Your part is the driven pulley of a robot's wrist. It sits on the input shaft of a reducer and is turned by a servo through a belt.

Distances are from the reducer's face, outward.
- The shaft is 10 mm in diameter and ends at 12 mm. It has a flat, 1 mm deep, from 1 mm to its end.
- The belt is an HTD 5M, 9 mm wide, and runs from 2 to 11 mm.
- The motor pulley has 20 teeth and a flange on the belt's outer edge only. The belt must turn this shaft at 1/1.25 of the motor's speed.

Peak torque is 1.7 N m, the reducer's losses included, at up to 3,600 rpm, often reversing. It works under a closed cover and must come off for service. 150 a year.

A reduction of 1.25 from 20 teeth gives 25. At 5 mm pitch the pitch radius is 19.9 mm, so 1.7 N m pulls the belt with only 85 N. 6061 is ample for that, and its low inertia helps a shaft that keeps reversing. The blank is turned and the 25 grooves are milled.

The pulley is 11 mm wide and is fitted 0.5 mm off the reducer's face, so it ends 0.5 mm short of the shaft's end. It has one flange, 0.9 mm thick, on the reducer's side. The motor pulley guards the other edge, so the two trap the belt between them, and it still slips on from outside. A 9 mm belt may be 0.4 mm wider. With the pulley 1 mm off the face, the flanges would stand only 9.2 mm apart and rub on both edges; at 0.5 mm the room is 9.7 mm, which leaves the widest belt 0.3 mm. A 0.5 mm feeler gauge under the flange sets the gap while the set screw is tightened.

An M4 set screw at mid-width bears on the shaft's flat. It enters through the bottom of a groove, and an 8 mm screw ends about 5 mm below that groove, clear of the belt. Thread lock keeps the screw from working loose as the torque reverses. Loosening it frees the pulley.

The shaft enters at the flanged end, so the bore has its 0.5 mm lead-in there. A sharp edge would catch on the shaft's end as the pulley goes on.

CAD program (CadQuery, mm):

```python
"""Wrist pulley. z = 0 is its flanged end, fitted 0.5 mm off the reducer's face; z points outward."""

import math
import cadquery as cq

BELT_PITCH = 5
PULLEY_TEETH = 25
PULLEY_W = 11
CORD_LINE = 0.57
GROOVE = (3.2, 2.2)
PULLEY_R = PULLEY_TEETH * BELT_PITCH / (2 * math.pi) - CORD_LINE
LEAD_IN = 0.5
PULLEY_BORE, PULLEY_FLANGE = 10, (2.5, 0.9)
SET_SCREW = 4

grooves = (
    cq.Workplane("XY")
    .polarArray(PULLEY_R, 0, 360, PULLEY_TEETH)
    .slot2D(2 * GROOVE[1], GROOVE[0])
    .extrude(PULLEY_W)
)
flange = cq.Workplane("XY").circle(PULLEY_R + PULLEY_FLANGE[0]).extrude(PULLEY_FLANGE[1])
bore = cq.Workplane("XY").circle(PULLEY_BORE / 2).extrude(PULLEY_W)
set_screw = (
    cq.Workplane("YZ", origin=(PULLEY_R, 0, PULLEY_W / 2))
    .circle(SET_SCREW / 2)
    .extrude(-(PULLEY_R - PULLEY_BORE / 2 + 1))
)

result = (
    cq.Workplane("XY")
    .circle(PULLEY_R)
    .extrude(PULLEY_W)
    .cut(grooves)
    .union(flange)
    .cut(bore)
    # the shaft enters at the flanged end
    .faces("<Z")
    .edges(cq.selectors.RadiusNthSelector(0))
    .chamfer(LEAD_IN)
    .cut(set_screw)
)
```
